Each wing panel of a survey drone needs a rib 145 mm out from its root, to hold the skins to shape and tie the spars together. Sizes are from the trailing edge and the chord line. The section there is 312 mm long and 43 mm deep, under 0.9 mm skins. The main spar, 208 mm ahead, has a 3 mm web and a 12 × 4 mm cap under each skin; the rear spar is 6 mm thick with its rear face at 63 mm. Four 4 × 5 mm stringers run under each skin, and an 8 mm dowel behind the nose. A joiner sleeve of 26.4 mm passes 228 mm ahead and 6 mm up, sloping 1.3°. A servo lead and, in the left panel, two 4 mm air hoses pass between the spars. Lift on this bay is about 24 N at 4 g. Two panels on each of 120 aircraft a year make 240.

With so many members crossing it, the rib is best as the part that places all the others, so every notch is laser-cut in one go from 3 mm birch plywood. A bay load of 24 N asks for no more.

The rib is slotted from 4 mm above the chord line upward, and both spars are slotted from there down. They cross at about half depth and drop in from above, with no jig for spacing.

The sleeve's hole is 26.7 mm: 0.2 mm of play plus what the slope needs across the thickness. About 6 mm of wood remains above it and 8 mm below.

One opening between the spars, 76 mm long, lets the lead and hoses through; another lightens the nose. The rib's edge lies 1.0 mm inside the wing surface, for skin and glue, and ends 15 mm short of the trailing edge.

The part in OpenSCAD (millimetres):

```openscad
// First rib. Ribs 1 to 6, from the root out: notched for caps, stringers and nose strip, and crossing both spars at half depth

$fn = 96;

PLY = 3;
THICK_PLY = 6;
BOND = 0.1;  // glue line
PLAY = 0.2;  // of a tenon in its mortise, filled by glue
CABIN = 105;  // half width
SPAN = 2200;
ROOT_CHORD = 318;
TIP_CHORD = 282;
ROOT_THICK = 0.14;
TIP_THICK = 0.115;
CAMBER = 0.02;
TRAILING = 1.9;
DIHEDRAL = 1.3;
SKIN = 0.9;
ROOT_GAP = 1;
TIP_WIDE = 72;
PANEL = SPAN / 2 - CABIN - ROOT_GAP - TIP_WIDE;
SPAR_Y = -208;
CAP_WIDE = 12;
CAP_THICK = 4;
STRINGER_Y = [[-256, -227], [-168, -168], [-135, -135], [-102, -102]];  // each at root and tip
STRINGER_WIDE = 4;
STRINGER_DEEP = 5;
NOSE_STRIP_D = 8;  // dowel behind the skins' seam, inboard of the pitot tube
JOINER_AT = [-228, 9.4];
SLEEVE_D = 26.4;
WING_PLUG_AT = [-122, 5];
AILERON_CHORD = 62;
AILERON_Z = 4;
HINGE_GAP = 1.2;
REAR_SPAR_Y = -AILERON_CHORD - HINGE_GAP;  // its rear face

x = 145;
thick = PLY;
edge = x + thick / 2;

function steps(a, b, count) = [for (k = [0:count]) a + (b - a) * k / count];

function chord(x) = ROOT_CHORD + (TIP_CHORD - ROOT_CHORD) * x / PANEL;

function outer(x, side, t) =
    let (
        depth = ROOT_CHORD * ROOT_THICK + (TIP_CHORD * TIP_THICK - ROOT_CHORD * ROOT_THICK) * x / PANEL,
        u = t * t,
        half = 5 * depth * (0.2969 * t - 0.126 * u - 0.3516 * pow(u, 2) + 0.2843 * pow(u, 3) - 0.1036 * pow(u, 4))
            + u * TRAILING / 2
    )
    [(u - 1) * chord(x), side * half + 4 * CAMBER * u * (1 - u) * chord(x)];

// [y, z] on the upper (side 1) or lower (-1) surface of a NACA four-digit section, s squared of the chord behind the nose.
function foil(x, side, s, inset = 0) =
    let (
        run = outer(x, side, s + 1e-4) - outer(x, side, s - 1e-4),
        normal = [run[1], -run[0]] / norm(run)
    )
    outer(x, side, s) + side * inset * normal;

// The s at which the surface reaches y.
function solve(x, y, side, inset, a = 0.05, b = 1, count = 36) =
    count == 0 ? a :
    let (middle = (a + b) / 2)
    foil(x, side, middle, inset)[0] < y
        ? solve(x, y, side, inset, middle, b, count - 1)
        : solve(x, y, side, inset, a, middle, count - 1);

function foil_z(x, y, side, inset = SKIN + BOND) = foil(x, side, solve(x, y, side, inset), inset)[1];

function cap_inside(x, side) =
    min([for (y = [-CAP_WIDE / 2, CAP_WIDE / 2]) side * foil_z(x, SPAR_Y + y, side)]);

// Height at the root and slope of a spar cap's outer face: straight, and just inside the skin.
function cap_line(side) =
    let (slope = (cap_inside(PANEL, side) - cap_inside(0, side)) / PANEL)
    [side * min([for (x = steps(0, PANEL, 12)) cap_inside(x, side) - slope * x]), side * slope];

// The inner face of a spar cap.
function cap_z(x, side) =
    let (line = cap_line(side))
    line[0] + line[1] * x - side * CAP_THICK;

function stringer_y(k, x) = STRINGER_Y[k][0] + (STRINGER_Y[k][1] - STRINGER_Y[k][0]) * x / PANEL;

function stringer_skin(k, side, x, off) = foil_z(x, stringer_y(k, x) + off, side);

function stringer_inside(k, side, x, roll) =
    min([for (off = [-STRINGER_WIDE / 2, STRINGER_WIDE / 2]) side * (stringer_skin(k, side, x, off) - roll * off)]);

// Height at the root, slope and roll of a stringer's outer face: straight, and just inside the skin.
function stringer_line(k, side) =
    let (
        half = STRINGER_WIDE / 2,
        roll = (stringer_skin(k, side, PANEL / 2, half) - stringer_skin(k, side, PANEL / 2, -half)) / STRINGER_WIDE,
        slope = (stringer_inside(k, side, PANEL, roll) - stringer_inside(k, side, 0, roll)) / PANEL
    )
    [side * min([for (x = steps(0, PANEL, 12)) stringer_inside(k, side, x, roll) - slope * x]), side * slope, roll];

// The middle of the nose strip, on the camber line.
function nose_strip_at(x) =
    let (back = NOSE_STRIP_D / 2 + SKIN + BOND)
    [back - chord(x), 4 * CAMBER * back];

// A rectangle by its edges.
module window(x0, x1, y0, y1) {
    translate([min(x0, x1), min(y0, y1)])
        square([abs(x1 - x0), abs(y1 - y0)]);
}

module rib_outline(x, inset = SKIN + BOND) {
    polygon([for (s = steps(-0.975, 0.975, 240)) foil(x, s >= 0 ? 1 : -1, abs(s), inset)]);
}

module rib_hole(x, y0, y1, rim = 7) {
    offset(r = 3)
        offset(delta = -3)
            polygon([for (p = [[y0, -1], [y1, -1], [y1, 1], [y0, 1]]) [p[0], foil_z(x, p[0], p[1], rim)]]);
}

module stringer_notch(k, side) {
    line = stringer_line(k, side);
    translate([stringer_y(k, x), line[0] + line[1] * x])
        rotate(atan(line[2]))
            square([STRINGER_WIDE + PLAY + stringer_y(k, thick) - stringer_y(k, 0), 2 * (STRINGER_DEEP + BOND)],
                   center = true);
}

module nose_strip_notch() {
    long = 10 + chord(0) - chord(thick);
    translate(nose_strip_at(x) - [5, 0])
        hull()
            for (end = [-1, 1])
                translate([end * long / 2, 0])
                    circle(d = NOSE_STRIP_D + PLAY);
}

linear_extrude(height = thick, center = true)
    difference() {
        rib_outline(edge);
        for (side = [1, -1]) {
            window(SPAR_Y - CAP_WIDE / 2 - BOND, SPAR_Y + CAP_WIDE / 2 + BOND,
                   cap_z(edge, side) - side * 0.02, side * 40);
            for (k = [0:len(STRINGER_Y) - 1])
                stringer_notch(k, side);
        }
        nose_strip_notch();
        window(SPAR_Y - PLY / 2 - BOND, SPAR_Y + PLY / 2 + BOND, AILERON_Z, 40);
        window(REAR_SPAR_Y - THICK_PLY - BOND, REAR_SPAR_Y + BOND, AILERON_Z, 40);
        translate([JOINER_AT[0], JOINER_AT[1] - (x + ROOT_GAP) * tan(DIHEDRAL)])
            circle(d = SLEEVE_D + PLAY + thick * tan(DIHEDRAL));
        rib_hole(edge, 18 - chord(x), stringer_y(0, x) - 8);
        rib_hole(edge, SPAR_Y + 16, WING_PLUG_AT[0] + 6, STRINGER_DEEP + 5);
    }
```
